- Spacer that holds two parallel plates 95 mm apart. Four stand between a delivery robot's base plate and deck; four join its charging dock's back to the housing.
- From one end face: the plates bear at 0 and 95 mm.
- M5 × 12 screws come through both plates on the post's axis. The plates are 2 to 5 mm thick, so 7 to 10 mm of thread enters.
- In the dock it meets a round seat 15 mm across.
- Load: the robot's upper body and payload, about 250 N, taken as all on one post in the worst case.
- Dry, indoors.
- 16,000 a year.

One length serves both places, which makes 16,000 alike and suits bar turning. I use 6061-T6: it is light, cuts cleanly and holds an M5 thread.

The diameter is 14 mm, just inside the dock's 15 mm seat. It leaves 4.5 mm of wall round the thread and a broad face to keep the plates square. Strength does not decide it: 250 N on the 134 mm² left round the thread is under 2 MPa.

Each end is tapped 12 mm deep. The longest entry is 10 mm, so no screw bottoms before it clamps. The middle stays solid. Both ends are faced to 95 mm and chamfered 0.5 mm, so no burr holds a plate off its seat, and either end can go up.

CAD program (build123d, mm):

```python
"""Post."""

from build123d import *

PLATE_Z, DECK_Z = 76, 176
BASE_T = 5
PLATE_TOP = PLATE_Z + BASE_T
POST_D, POST_L, POST_CHAMFER, TAP_DEPTH = 14, DECK_Z - PLATE_TOP, 0.5, 12


def rod(place, d, z0, z1):
    return place * Solid.make_cylinder(d / 2, z1 - z0, Plane.XY.offset(z0))


def turned(*profile):
    """A solid turned about z from (radius, z) points."""
    return Solid.revolve(Face(Wire.make_polygon([(r, 0, z) for r, z in profile])), 360, Axis.Z)


r, c = POST_D / 2, POST_CHAMFER
with BuildPart() as post:
    add(turned((0, 0), (r - c, 0), (r, c), (r, POST_L - c), (r - c, POST_L), (0, POST_L)))
    add([rod(Pos(), 5, 0, TAP_DEPTH), rod(Pos(), 5, POST_L - TAP_DEPTH, POST_L)], mode=Mode.SUBTRACT)

result = post.part
```
